- Job: wraps the first bone of a finger in an air-driven glove, from the knuckle to the middle joint, and passes the drive's pull along the finger.
- Datum: the knuckle's crease on the finger's back; distances run toward the fingertip.
- The finger needs 61 mm round inside. Thin stretch cloth closes the top.
- The middle joint's crease lies at 40.9 mm, where the next sleeve joins on. At rest both joints bend 17 degrees.
- Two collars, each 6.4 mm long, stand on the back at 10.4 and 30.4 mm. They move about 4 mm apart as the drive stretches.
- The hand's cloth, 1.5 mm thick, ends 5.9 mm behind the crease, and the sleeve meets it from underneath. From there on the finger's thin cloth, 0.5 mm, lies over the sleeve, its top flush with the hand's.
- On the palm side the fingers' web reaches to about 15 mm.
- The knuckle closes to 70 degrees, the middle joint to 90.
- 180,000 a year.

The sleeve has to grip along the finger and still let both joints fold. Neoprene 1.5 mm thick does that, die-cut flat and curved round the finger. It is a trough 21.5 mm wide and 17.5 mm deep, open at the top. With the cloth across it, the inside is 61 mm round.

On the back it is 40.9 mm long. On the palm side it runs only from 16 to about 32 mm. The rear edge slants forward to clear the web, and the front edge is cut back for a 4 mm slit under the middle joint, so the rubber bunches less as it closes. It still bunches: the finger's joint lies 8.75 mm above the middle of the palm-side neoprene, so from 17 to 90 degrees that side shortens by about 11 mm. The slit takes up 4 mm, and the other 7 mm folds into the crook of the finger. A slit for all of it would leave only about 9 mm of sleeve on the palm side.

An eye 13 mm long and 6 mm deep is cut in the top of each side, between the two collars. Without it the stiff edge would tie them together. On each side a tongue reaches 10 mm behind the crease and steps down 1 mm, to lie under the hand's thicker cloth.

The model, in FreeCAD:

```python
"""Finger sleeve."""

import math
import FreeCAD as App
import Part
from FreeCAD import Vector

CLOTH = 1.5  # cloth-faced neoprene
KNIT = 0.5  # elastane knit on the back of each digit
NECK_PITCH = 20  # collar to collar over a bone
JOINT_HALF = 10.5  # collar to the crease of a joint
REST_BEND = 17  # each joint without pressure
FINGER_W = 25
BACK_SEAM = 4.5  # past a collar's middle, so that each saddle stands on one panel
STALLS = {"Little": (19, 15.5), "Finger": (21.5, 17.5), "Thumb": (25, 19.5)}  # wide and deep under the back: 53, 61 and 71 round inside
TONGUE, TONGUE_FOOT, WEB, SLIT = 10, 2, 16, 4  # a stall starts behind the knuckle and slants to the web; a slit eases each joint
EYE = (13, 6, 5)  # long, deep, radius: an opening in each side of a sleeve, so that the two saddles on its bone can move apart
TAN = lambda degrees: math.tan(math.radians(degrees))


def crease_x(deep):
    """From a collar to the crease of its joint, so deep under the top of the cloth."""
    return JOINT_HALF - deep * TAN(REST_BEND / 2)


SLEEVES = {"Finger sleeve": ("Finger", 1, True), "Little sleeve": ("Little", 1, True), "Thumb sleeve": ("Thumb", 1, True),  # stall, straight lengths, whether it is the first
           "Finger sleeve middle": ("Finger", 1, False), "Little sleeve middle": ("Little", 0, False)}
EYE_X = crease_x(KNIT) + NECK_PITCH / 2


def stall_section(stall, inset=0, above=0):
    """The filled section of a stall, in the YZ plane."""
    wide, deep = STALLS[stall]
    r, middle = wide / 2 - inset, wide / 2 - deep
    left, right = Vector(0, -r, middle), Vector(0, r, middle)
    top_left, top_right = Vector(0, -r, above), Vector(0, r, above)
    return Part.Face(Part.Wire([
        Part.LineSegment(top_left, left).toShape(),
        Part.Arc(left, Vector(0, 0, middle - r), right).toShape(),
        Part.LineSegment(right, top_right).toShape(),
        Part.LineSegment(top_right, top_left).toShape(),
    ]))


def sleeve_edges(kind):
    """Down one side of a sleeve to the palm: the depth along its wall, the angle round its bottom, and where it starts and ends there."""
    stall, straight, first = SLEEVES[kind]
    (wide, deep), long = STALLS[stall], 2 * crease_x(KNIT) + straight * NECK_PITCH
    wall, r, bend = deep - wide / 2, (wide - CLOTH) / 2, math.radians(REST_BEND)
    seam = crease_x(KNIT) - BACK_SEAM  # the tongue steps down under the hand's thicker cloth
    turn = App.Rotation(Vector(0, 0, 1), REST_BEND)
    tongue = [turn.multVec(Vector(-back, -under, 0)) for back, under in ((seam, 0), (seam, CLOTH - KNIT), (TONGUE, CLOTH - KNIT)) if first]
    rows = [(0, 0, 0), *((-corner.y, 0, corner.x) for corner in tongue)]
    rows += [(wall, angle, (WEB + TONGUE_FOOT) * math.sin(math.radians(angle)) - TONGUE_FOOT if first else 0) for angle in range(0, 91, 15)]
    return [(down, angle, start, long - down * math.tan(bend) - (r * math.tan(bend) + SLIT) * math.sin(math.radians(angle))) for down, angle, start in rows]


kind = "Finger sleeve"

(stall, straight, _), rows = SLEEVES[kind], sleeve_edges(kind)
r = (STALLS[stall][0] - CLOTH) / 2
sections = []
for down, angle, start, end in rows + [(down, 180 - angle, *ends) for down, angle, *ends in rows[-2::-1]]:
    place = App.Placement(Vector(0, 0, -down), App.Rotation(Vector(1, 0, 0), -angle))
    corners = [place.multVec(Vector(x, y, 0)) for x, y in (
        (start, r - CLOTH), (end, r - CLOTH), (end, r + CLOTH), (start, r + CLOTH))]
    sections.append(Part.makePolygon(corners + corners[:1]))
sleeve = Part.makeLoft(sections, True, True)

reach = Vector(3 * NECK_PITCH, 0, 0)
outside = stall_section(stall).translated(-reach).extrude(reach * 2)
inside = stall_section(stall, CLOTH, 1).translated(-reach).extrude(reach * 2)
sleeve = sleeve.common(outside).cut(inside)

if straight:
    eye = Part.makeBox(EYE[0], 2 * FINGER_W, 2 * EYE[1], Vector(EYE_X - EYE[0] / 2, -FINGER_W, -EYE[1]))
    eye = eye.makeFillet(EYE[2], [e for e in eye.Edges if e.Length > FINGER_W])
    sleeve = sleeve.cut(eye)

result = sleeve.removeSplitter()
Part.show(result)
```
